Above each leg of a cargo drone, something must tie the hub's two plates together, so that both resist when the leg is bent outward in a landing.
- The plates are 62 mm apart, face to face.
- Under the lower one sits the leg's bracket, 28 mm long across the hub.
- Two M4 bolts, 17 mm apart in that direction, run down through the upper plate and this part into the bracket. Their midpoint lies over the middle of the bracket's length, but 10 mm to one side of its centreline. As far to the other side, two short M4 screws hold the bracket to the lower plate and share the leg's moment.
- A hard landing makes 49 N m at the bracket, and about 1 kN of pull in a bolt.
- Other hardware leaves 10 mm on the outer side of the bolts' line, and 7.7 mm on the side toward the bracket's centreline, where an arm clamp's ear comes near one end.
- 200 pieces a year, in a ventilated bay.

Two loose spacers would hold the plates apart, but each could tip. One block as long as the bracket gives the plates a broad seat against the leg's moment, so I saw it from 6061 flat bar of 9.525 × 28.575 mm. The bar's own faces need no machining.

The length is the one size that counts: 62 mm, to match the gap, or the bolts would bend the plates. The 4.5 mm holes are 17 mm apart and leave 2.5 mm of metal on each side. They are long for their width, so they are drilled from both ends and meet in the middle. The section that is left, about 240 mm², sees only 8 MPa from 2 kN of bolt load.

CAD program (CadQuery, mm):

```python
"""Leg pillar."""

import cadquery as cq

CLEAR = {2.5: 2.9, 3: 3.4, 4: 4.5, 5: 5.5}  # clearance holes
BAY_H = 62
POST_W = 9.525
BRACKET_SCREW_YS = (-9.5, 7.5)
LEG_PILLAR = (POST_W, 28.575)  # over each bracket, bolted through, so that both plates take the leg's moment

screw_pitch = BRACKET_SCREW_YS[1] - BRACKET_SCREW_YS[0]

pillar = (
    cq.Workplane("XY")
    .box(*LEG_PILLAR, BAY_H)
    .faces(">Z")
    .workplane()
    .pushPoints([(0, -screw_pitch / 2), (0, screw_pitch / 2)])
    .hole(CLEAR[4])
)

result = pillar
```
